- Front stop for an air regulator that a clamp presses forward while it is tested.
- Datum: underside of the nest, on its centre line. The nest stands on a flat plate.
- The nest's front face is 120 wide and 25 high, with M6 threads 35 mm either side of centre and 16 up, 14 deep.
- The regulator is 52 wide. It stands from 7 to 61 mm up, with its front face flush with the nest's.
- The clamp pushes with 1,560 N at 53.3 mm up, and must not tip the regulator forward.
- An operator lowers the regulator from above by hand, gripping its sides and front corners, thousands of times a year.
- Thirty a year, for a dry workshop.

To stop the regulator tipping, the jaw must bear above the clamp's line. I raise a central prong to 65 mm. Its flat face ends at 59.8 mm, 6.5 above the push. Above that, a 3 mm deep lead-in at 30 degrees guides the regulator down.

The prong is 20 mm wide, which leaves 16 mm of the regulator's front free on each side for fingers. With the whole force on the prong, bending just above its 6 mm root radii is 1,560 x 22.3 / (20 x 12.7² / 6) = 65 MPa, comfortable for S235 plate 12.7 mm thick.

The lower part is 92 wide and 25 high, to take the two M6 screws. Tipping about the bottom edge loads each with 1,560 x 53.3 / 16 / 2 = 2,600 N.

The outline is laser-cut, the lead-in milled and the holes drilled. Zinc plating, 8 µm, keeps off rust.

Fingers pass the prong and the shoulders beside it at every loading, and edges left sharp from the laser and the mill could cut them. I therefore chamfer the edges of the prong, shoulders and sides by 0.3 mm, ahead of plating. Two places are only deburred: the underside, which no hand meets, and the blunt edge where the flat face turns into the lead-in, so that the flat keeps its full height.

CAD program (build123d, mm):

```python
"""Nest jaw. It shuts the nest's front. Its prong reaches above the clamp's axis, so the clamp neither tips the part nor bends its own rod."""

import math
from build123d import *

X, Y, Z = Vector(1, 0, 0), Vector(0, 1, 0), Vector(0, 0, 1)
HERE = [(0, 0, 0)]
T127 = 12.7
EDGE_BREAK = 0.3  # chamfer on the cut edges that a hand meets
CLEAR = {3: 3.4, 4: 4.5, 5: 5.5, 6: 6.6, 8: 9, 10: 11}
PART_D = 44
NEST_H = 25
JAW_H, JAW_PRONG, JAW_LEAD, JAW_SLOPE, JAW_SCREWS = 65, 20, 3, 30, [(x, -PART_D / 2, 16) for x in (-35, 35)]


def aim(point, way, x=None):
    """A place at point whose z runs along way."""
    way = Vector(way)
    return Plane(Vector(point), x_dir=x or (Y if abs(way.X) > 0.9 else X), z_dir=way).location


def shifted(points, by):
    return [Vector(p) + Vector(by) for p in points]


def boss(d, length, points=HERE, way=Z, mode=Mode.ADD):
    with Locations(*[aim(p, way) for p in points]):
        Cylinder(d / 2, length, align=(Align.CENTER, Align.CENTER, Align.MIN), mode=mode)


def drill(d, depth, points=HERE, way=Z, blind=False):
    """Holes from points along way; a blind one ends in the drill's point."""
    boss(d, depth, points, way, Mode.SUBTRACT)
    if blind:
        sink(d, 0, 0.3 * d, shifted(points, way * depth), way)


def sink(wide, narrow, depth, points, way):
    with Locations(*[aim(p, way) for p in points]):
        Cone(wide / 2, narrow / 2, depth, align=(Align.CENTER, Align.CENTER, Align.MIN), mode=Mode.SUBTRACT)


def prism(corners, amount, plane=Plane.XY, mode=Mode.ADD):
    """An outline, extruded along the plane's normal; a corner's third number is its radius."""
    with BuildSketch(plane) as face:
        Polygon(*[c[:2] for c in corners], align=None)
        for u, v, radius in (c for c in corners if len(c) == 3):
            fillet(face.vertices().sort_by_distance((u, v, 0))[0], radius)
    extrude(face.sketch, amount, dir=plane.z_dir, mode=mode)


half = [(46, 0), (46, NEST_H, 3), (JAW_PRONG / 2, NEST_H, 6), (JAW_PRONG / 2, JAW_H)]
face, slope = -PART_D / 2, JAW_LEAD / math.tan(math.radians(JAW_SLOPE))
with BuildPart() as jaw:
    prism(half + [(-c[0], *c[1:]) for c in half[::-1]], T127, Plane.XZ.offset(-face))
    prism([(face, JAW_H), (face - JAW_LEAD, JAW_H), (face, JAW_H - slope)], JAW_PRONG, Plane.YZ.offset(-JAW_PRONG / 2), Mode.SUBTRACT)  # lead-in for the part
    sides = [e for e in jaw.edges().filter_by(Axis.Y, reverse=True) if abs(e.center().X) > 1]  # leaves out the underside and the top of the flat
    chamfer([*sides, *jaw.faces().sort_by(Axis.Z)[-1].edges()], EDGE_BREAK)
    drill(CLEAR[6], T127, JAW_SCREWS, -Y)

result = jaw.part
```
